- Closes the oil room of a robot's shoulder reducer and carries the drive motor. The axis is horizontal.
- Datum: the frame's joint face, z = 0, with z outward. The frame has a 372 mm bore and a flat rim out to 452 mm.
- Motor: mounting face at z = 40 so that its pinion meshes. It is 180 mm square and has a 114.3 mm register, four M10 screws on a 200 mm circle and a face O-ring of 124 mm bore. It weighs 25 kg and reacts 72 Nm at peak.
- The motor's pinion must run true to the reducer.
- Inside, gears turn up to z = 3 within 108 mm of the axis. Screw heads on a 348 mm circle end at z = −6.
- Oil is filled and drained with the motor in place.
- Dusty hall, hosed down.
- 1,600 a year.

The cover is a stiff dish that must keep a motor true and oil in. I choose sand-cast ductile iron: the shape is round and deep, and 1,600 a year pays for a pattern.

- A 5 mm spigot, 0.03 under the 372 bore, centres it. Spigot and motor bore are ground in one holding, so the pinion's error stays small. The spigot's end stands only 1 mm from the reducer's screw heads, which reach 4 mm under it. Sand casting can miss by that much, and the joint would then stay open, so the pattern has 3 mm of stock on that end, and the end is turned to z = −5.
- The wall slopes from the rim to the motor pad at about 16 mm thick. The inner roof lies at z = 10, 7 mm clear of the gears.
- Around the motor bore the iron is 30 mm thick, so the M10 threads, 18 deep, end blind and can't leak.
- Sixteen M8 screws on a 410 circle, about 80 mm apart, hold the rim shut on an O-ring in the joint face.
- Three M20 plug bosses stand 166 mm from the axis, outside the motor: one at the top, one at the bottom and one 78 mm above the axis.

CAD program (build123d, mm):

```python
"""Reducer cover."""

from collections import namedtuple
from functools import cache
from math import acos, atan2, cos, hypot, pi, radians, sin, tan
from build123d import *

def polar(radius, angle):
    return radius * cos(radians(angle)), radius * sin(radians(angle))


def box(x0, x1, y0, y1, r=0):
    return [(x0 + r, y0 + r, r), (x1 - r, y0 + r, r), (x1 - r, y1 - r, r), (x0 + r, y1 - r, r)]


def centred(a, b, r=0):
    return box(-a / 2, a / 2, -b / 2, b / 2, r)


STOCK = 3
LEAD_IN = 0.8
TIGHT = 0.02
CLOSE = 0.03
GROOVE_W = 4.2
GROOVE_DEEP = 2.3
PIPE_D = 9.728  # ISO 7, R 1/8
PITCH = {3: 0.5, 4: 0.7, 5: 0.8, 6: 1, 8: 1.25, PIPE_D: 0.907, 10: 1.5, 12: 1.75, 14: 2, 16: 2, 20: 1.5, 24: 3}
COVER_Y = 298
MOTOR_Y = 338
COVER_R = 218
COVER_SCREW_R = 205
COVER_PILOT = 372
COVER_RIM = 14
COVER_PLUGS = [polar(166, a) for a in (90, 152, 270)]
Motor = namedtuple("Motor", "side housing length flange bolt_r bolt_d pilot stator rotor bearing shaft front rear seal key fit")
MAIN_MOTOR = Motor(180, 205, 252, 25, 100, 10, 114.3, 76, 45, (35, 72, 17), (28, 34, 8), 13, 145, 124, (8, 3), TIGHT)  # 72 Nm press 54 MPa on the 8 x 7 x 32 key


def under(x, y, z):
    return Pos(x, y, z) * FLIP


def circle_of(at, radius, angles):
    """Places on a bolt circle: at these angles, or so many, evenly, half a step off x."""
    if isinstance(angles, int):
        angles = [(k + 0.5) * 360 / angles for k in range(angles)]
    return [at * Pos(*polar(radius, a)) for a in angles]


def spots(at, points):
    return [at * Pos(*p) for p in points]


def each(places, piece):
    return [p * piece for p in places]


HERE, FLIP = Location(), Rot(180, 0, 0)
Cut = namedtuple("Cut", "kind name places d depth rough", defaults=(0,))
SEATS = ("seat", "bore", "pilot")


def tap_drill(d):
    return round(d - PITCH[d] + 0.001, 1)


def drilled_depth(cut):
    return cut.depth + (3 * PITCH[cut.d] if cut.kind == "tap" else 2 if cut.kind == "ream" else 0)


def outline(corners):
    """The face inside a line drawn taut round the corners."""
    pairs = list(zip(corners, corners[1:] + corners[:1]))
    normals = [atan2(b[1] - a[1], b[0] - a[0]) - acos((a[2] - b[2]) / hypot(b[0] - a[0], b[1] - a[1])) for a, b in pairs]
    rim = lambda c, n: (c[0] + c[2] * cos(n), c[1] + c[2] * sin(n))
    with BuildSketch() as sketch:
        with BuildLine():
            for (a, b), n, following in zip(pairs, normals, normals[1:] + normals[:1]):
                Line(rim(a, n), rim(b, n))
                if b[2]:
                    sweep_angle = (following - n) % (2 * pi) - (2 * pi if b[2] < 0 else 0)
                    ThreePointArc(rim(b, n), rim(b, n + sweep_angle / 2), rim(b, following))
        make_face()
    return sketch.face()


def prism(corners, plane, start, end, draft=0, edge=0):
    """An outline extruded along the plane's normal, narrowing by draft toward its end, where its edge is rounded."""
    way = plane.z_dir * (1 if end > start else -1)
    face = plane.offset(start) * outline(corners)
    with BuildPart() as part:
        extrude(face if face.normal_at().dot(way) > 0 else -face, abs(end - start), taper=draft)
        if edge:
            fillet(part.faces().sort_by(Axis((0, 0, 0), way))[-1].edges(), edge)
    return part.part


def revolved(profile):
    """The solid that a profile of (radius, z) sweeps about z."""
    with BuildPart() as part:
        with BuildSketch(Plane.XZ):
            Polygon(*[p for p, before in zip(profile, profile[-1:] + profile) if p != before], align=None)
        revolve(axis=Axis.Z)
    return part.part


def spun(profile, places=(HERE,), mode=Mode.ADD):
    add(each(places, revolved(profile)), mode=mode)


def boss(at, d, z0, z1, draft=0, edge=0):
    """A round boss that is d across at z1."""
    with BuildPart() as part:
        spun([(0, z0), (d / 2 + abs(z1 - z0) * tan(radians(draft)), z0), (d / 2, z1), (0, z1)])
        if edge:
            fillet(part.edges().filter_by(GeomType.CIRCLE).sort_by(Axis.Z)[-1 if z1 > z0 else 0], edge)
    add(at * part.part)


def machine(cuts):
    """Takes faces, seats and holes out of the piece."""
    rooms = []
    for cut in cuts:
        if cut.kind == "pad":
            rooms += each(cut.places, prism(centred(*cut.d), Plane.XY, 0, cut.depth))
            continue
        r, low = cut.d / 2, -cut.depth
        if cut.kind == "face":
            profile = [(0, 0), (r, 0), (r, cut.depth), (0, cut.depth)]
        elif cut.kind == "cone":
            profile = [(0, low), (r, low), (r + cut.depth * tan(radians(30)), 0), (0, 0)]
        elif cut.kind in SEATS:
            profile = [(0, low), (r, low), (r, -LEAD_IN), (r + LEAD_IN, 0), (0, 0)]
        elif cut.kind == "groove":
            profile = [(0, low), (r, low), (r, -cut.rough), (0, -cut.rough)]
        elif cut.kind == "spigot":
            profile = [(r, low), (cut.rough / 2, low), (cut.rough / 2, 0), (r - LEAD_IN, 0), (r, -LEAD_IN)]
        elif cut.kind == "track":
            profile = [(cut.rough / 2, low), (r, low), (r, 0), (cut.rough / 2, 0)]
        elif cut.kind == "countersunk":
            profile = [(0, low), (r, low), (r, r - cut.rough / 2), (cut.rough / 2, 0), (0, 0)]
        elif cut.kind in ("sink", "counterbore"):
            profile = [(0, low), (r, low), (r, 0), (0, 0)]
        else:
            core, end = {"tap": tap_drill(cut.d) / 2 if cut.kind == "tap" else 0, "ream": r, "drill": r}[cut.kind], -drilled_depth(cut)
            profile = [(0, end - core / tan(radians(59))), (core, end), (core, low), (r, low), (r, 0), (0, 0)]
        rooms += each(cut.places, revolved(profile))
    add(rooms, mode=Mode.SUBTRACT)


def cored(cuts):
    """The cored holes of a casting, which leave stock in its seats."""
    cores = [(cut.places, cut.d / 2 - STOCK, STOCK - cut.depth) for cut in cuts if cut.kind in SEATS and cut.rough]
    add([core for places, r, low in cores for core in each(places, revolved([(0, low), (r, low), (r, STOCK + 1), (0, STOCK + 1)]))], mode=Mode.SUBTRACT)


COVER_H, PLUG_H = MOTOR_Y - COVER_Y, 28
COVER_CUTS = [
    Cut("face", "motor face", [Pos(0, 0, COVER_H)], 262, STOCK, 108),
    Cut("pilot", "motor pilot", [Pos(0, 0, COVER_H)], MAIN_MOTOR.pilot, 36, 108),
    Cut("tap", "motor screws", circle_of(Pos(0, 0, COVER_H), MAIN_MOTOR.bolt_r, 4), 10, 18),
    Cut("sink", "screw seats", circle_of(Pos(0, 0, COVER_RIM + 8), COVER_SCREW_R, 16), 18, 8),
    Cut("drill", "cover screws", circle_of(Pos(0, 0, COVER_RIM), COVER_SCREW_R, 16), 9, COVER_RIM + STOCK + 1),
    Cut("sink", "plug seats", spots(Pos(0, 0, PLUG_H + 6), COVER_PLUGS), 30, 6),
    Cut("tap", "oil plugs", spots(Pos(0, 0, PLUG_H), COVER_PLUGS), 20, 26),
    Cut("face", "spigot end", [under(0, 0, -5)], 380, STOCK, 358),  # 1 mm from the reducer's screw heads
    Cut("spigot", "joint face and spigot", [under(0, 0, -5)], COVER_PILOT - CLOSE, 5, 2 * COVER_R + 4),
    Cut("track", "O-ring groove", [FLIP], 387, GROOVE_DEEP, 387 - 2 * GROOVE_W),
]


@cache
def reducer_cover_casting():
    with BuildPart() as part:
        spun([(179.4, -5 - STOCK), (188, -5 - STOCK), (189, -STOCK), (COVER_R, -STOCK), (COVER_R - 1, 15), (COVER_R - 4, 18), (196, 19), (134, 34), (129, 37), (128, COVER_H + STOCK),
              (0, COVER_H + STOCK), (0, 10), (112, 10), (122, 18), (136, 18), (177.5, 7)])
        for at in spots(HERE, COVER_PLUGS):
            boss(at, 36, 18, PLUG_H + STOCK, 8)
        cored(COVER_CUTS)
    return part.part


with BuildPart() as part:
    add(reducer_cover_casting())
    machine(COVER_CUTS)

result = part.part
```
